- Closes the access holes in a step ladder's legs, through which assembly screws are driven, and keeps dirt and fingers out.
- Hole: 10 mm, round, in a flat aluminium wall 1.4 mm thick. The tube behind it is empty for 30 mm.
- Holes come in pairs, 24 mm apart along the leg.
- A shallow groove runs along the leg on each side of the hole. The flat between the grooves is 11.8 mm wide.
- Pushed in by thumb after the screws are tight, and stays in when the ladder is knocked or wiped. It carries no load.
- Eight per ladder: 480,000 a year.

At this number the cap should be one small moulding that needs no tool to fit. TPE is soft enough to go in by thumb, and for its bead to be pulled out of the mould without slides.

A hollow stem fills the 10 mm hole. Just behind the 1.4 mm wall it swells into a bead that stands out 0.4 mm all round and snaps in. Below the bead the stem tapers to 9.4 mm at its end, 3.5 mm under the head, which leads it into the hole. Being hollow, it can give as the bead passes.

The head is 11 x 13 mm and 1 mm thick. It covers the hole's edge, fits between the grooves so that it lies flat, and leaves 11 mm to the next cap. Its edges slope by 5°, which also releases it from the mould.

The part in FreeCAD (millimetres):

```python
"""Screw cap. It closes the hole that a crossbar screw is driven through; its bead snaps in behind the leg's wall."""

import math

import FreeCAD as App
import Part
from FreeCAD import Vector

SIDE_WALL = 1.4
CAP_W, CAP_L, CAP_T = 11, 13, 1
CAP_HOLE, CAP_STEM, CAP_BEAD = 10, 3.5, 0.4

r = CAP_HOLE / 2

# Plate: two tapered bars crossing each other, with a quarter cone in each corner
corner = 1
inset = CAP_T * math.tan(math.radians(5))
x, y = CAP_W / 2, CAP_L / 2
cx, cy = x - corner, y - corner

bar_y = Part.Face(Part.makePolygon([
    Vector(-x, -cy, 0),
    Vector(x, -cy, 0),
    Vector(x - inset, -cy, CAP_T),
    Vector(-x + inset, -cy, CAP_T),
    Vector(-x, -cy, 0),
])).extrude(Vector(0, 2 * cy, 0))
bar_x = Part.Face(Part.makePolygon([
    Vector(-cx, -y, 0),
    Vector(-cx, y, 0),
    Vector(-cx, y - inset, CAP_T),
    Vector(-cx, -y + inset, CAP_T),
    Vector(-cx, -y, 0),
])).extrude(Vector(2 * cx, 0, 0))

corners = []
for px, py, angle in [(cx, cy, 0), (-cx, cy, 90), (-cx, -cy, 180), (cx, -cy, 270)]:
    cone = Part.makeCone(corner, corner - inset, CAP_T, Vector(0, 0, 0), Vector(0, 0, 1), 90)
    cone.Placement = App.Placement(Vector(px, py, 0), App.Rotation(Vector(0, 0, 1), angle))
    corners.append(cone)

plate = bar_y.multiFuse([bar_x] + corners).removeSplitter()

stem = Part.Face(Part.makePolygon([
    Vector(r - CAP_T - 0.2, 0, 0),
    Vector(r - CAP_T, 0, -CAP_STEM),
    Vector(r - 0.3, 0, -CAP_STEM),
    Vector(r + CAP_BEAD, 0, -SIDE_WALL - CAP_BEAD),
    Vector(r, 0, -SIDE_WALL),
    Vector(r, 0, 0),
    Vector(r - CAP_T - 0.2, 0, 0),
])).revolve(Vector(0, 0, 0), Vector(0, 0, 1), 360)

result = plate.fuse(stem).removeSplitter()
Part.show(result)
```
